A drinking water faucet stands on a worktop. This part carries water up into the faucet's body and lets the faucet be clamped from below.

Datum: the body's underside, z = 0, downwards positive.
- Body: socket 10 mm across, 14 mm deep, above the datum.
- Base ring between body and worktop: 7 mm high, bore 12.2 mm.
- Worktop: hole 12 mm, up to 40 mm thick.
- Under the worktop: rubber washer 2 mm, plate 1 mm, M10 x 1 nut 5 mm high.
- Lower end: enters a push-fit for 6.35 mm tube, 18 mm deep.
- Flow about 1 L/min of drinking water.
- A 100 N sideways knock, 105 mm above the worktop; the base ring is 43 mm across.
- 20,000 a year.

Adding up the stack, 7 + 40 + 2 + 1 + 5 = 55 mm, shows how far down the thread must reach. It runs to about 60 mm, which leaves some spare, and the 18 mm tail of 6.35 mm follows below it, clear of the nut.

A 12 mm collar, 3 mm high, butts against the body and hides in the base ring. Above it a 9.95 mm spigot, 10 mm long, is brazed into the socket; the 0.05 mm of play is for the braze.

The knock tips the faucet over the ring's edge and pulls with 100 x 105 / 21.5 = 490 N. At the thread's relief, 8.5 mm outside and 4 mm inside, that is 11 MPa.

Stainless 304 suits drinking water and brazing. The part is turned from 12 mm hollow bar with a 4 mm bore, which saves a deep drilling. Water passes at about 1.3 m/s.

A push-fit's teeth hardly bite into stainless steel, so on a smooth tail the water's pressure or a tug could part the two. The tail therefore has a groove 0.3 mm deep, from 8 to 11 mm above its tip, and the teeth catch on its lower shoulder. Under the groove 0.9 mm of wall remains, and below it the tail stays smooth for the fitting's O-ring. The groove's place and width are assumed: makers set their teeth at different depths, so both must be matched to the drawing of the chosen fitting before the part is made.

The model, in CadQuery:

```python
"""Shank. Here z = 0 is the tip of the tail and z points up; the body's underside, the brief's datum, lies at BODY_Z."""

import cadquery as cq

BODY_Z = 78.5
SHANK_D, TAIL_D, TAIL_L, SHANK_BORE = 10, 6.35, 18, 4  # M10 x 1 for a 12 mm hole; tail for a 1/4 inch push-fit
COLLAR_D, COLLAR_H, SHANK_IN, SHANK_THREAD, RELIEF = 12, 3, 10, 55, 2
BRAZE = 0.05
GRIP_Z, GRIP_W, GRIP_DEEP = 8, 3, 0.3  # groove for the push-fit's teeth; match place and width to the chosen fitting

r, end = SHANK_D / 2, TAIL_L + SHANK_THREAD
profile = [
    (SHANK_BORE / 2, 0),
    (TAIL_D / 2 - 0.4, 0),
    (TAIL_D / 2, 0.4),
    (TAIL_D / 2, GRIP_Z),
    (TAIL_D / 2 - GRIP_DEEP, GRIP_Z),
    (TAIL_D / 2 - GRIP_DEEP, GRIP_Z + GRIP_W),
    (TAIL_D / 2, GRIP_Z + GRIP_W),
    (TAIL_D / 2, TAIL_L),
    (r - 0.8, TAIL_L),
    (r, TAIL_L + 0.8),
    (r, end),
    (r - 0.75, end),
    (r - 0.75, end + RELIEF),
    (r, end + RELIEF),
    (r, BODY_Z - COLLAR_H),
    (COLLAR_D / 2, BODY_Z - COLLAR_H),
    (COLLAR_D / 2, BODY_Z),
    ((SHANK_D - BRAZE) / 2, BODY_Z),
    ((SHANK_D - BRAZE) / 2, BODY_Z + SHANK_IN),
    (SHANK_BORE / 2, BODY_Z + SHANK_IN),
]
shank = cq.Workplane("XZ").polyline(profile).close().revolve(360, (0, 0), (0, 1))

result = shank
```
